Rain must not get in where the plastic nose of a car-charging connector enters its handle. A ring seal goes between them. Lengths are measured backward from the nose's collar.

1. The ring sits on a spigot of 30.2 mm radius with a flat 23 mm from the centre. The flat's corners are rounded 9.2 mm.
2. The spigot is 7 mm long, between the collar and a retaining lip of 31 mm radius.
3. The handle is pushed on from behind, over the fitted ring, until its mouth is 0.6 mm from the collar. It leaves a gap round the spigot of 1.76 mm on the circle and 1.96 mm at the middle of the flat.
4. The joint is screwed and doesn't move in use.
5. IP54, outdoors, -10 to 40 °C.
6. One per connector, 30,000 a year.

A bought O-ring would be stretched over the corners of the flat and lie unevenly, so I mould a ring to the spigot's own outline. Silicone stays elastic in the cold.

The ring is 2.2 mm thick. In the 1.76 mm gap that is a squeeze of 0.44/2.2 = 20% round the circle. At the middle of the flat it is only 0.24/2.2 = 11%. This is the weak spot, and the spray test must show whether it holds.

Rubber that is squeezed needs somewhere to go. The ring is therefore 4.5 mm long in a 7 mm space. A full-length ring would have a section of 2.2 x 7 = 15.4 mm², but the gap offers just 1.76 x 7 = 12.3.

The handle's mouth meets the ring about 0.4 mm below its outer surface. The ring's edges are rounded 0.6 mm, so the mouth rides up over them and doesn't cut in.

CAD program (build123d, mm):

```python
"""Nose seal. z points forward and is 0 at the nose's rim; the ring runs backward from the collar, at COLLAR_Z."""

from build123d import *

COLLAR_Z = -38
SPIGOT_R = 30.2
SPIGOT_FLAT = 23
SEAL_T = 2.2
SEAL_L = 4.5


def dee(r, flat, z):
    """The type 2 outline: a circle with a flat on top and rounded corners."""
    with BuildSketch(Plane.XY.offset(z)) as s:
        Circle(r)
        split(bisect_by=Plane.XZ.offset(-flat))
        fillet(s.vertices().group_by(Axis.Y)[-1], r - 21)
    return s.sketch


with BuildPart() as p:
    extrude(dee(SPIGOT_R + SEAL_T, SPIGOT_FLAT + SEAL_T, COLLAR_Z), -SEAL_L)
    extrude(dee(SPIGOT_R, SPIGOT_FLAT, COLLAR_Z), -SEAL_L, mode=Mode.SUBTRACT)
    fillet(p.edges().filter_by(Plane.XY), 0.6)

result = p.part
```
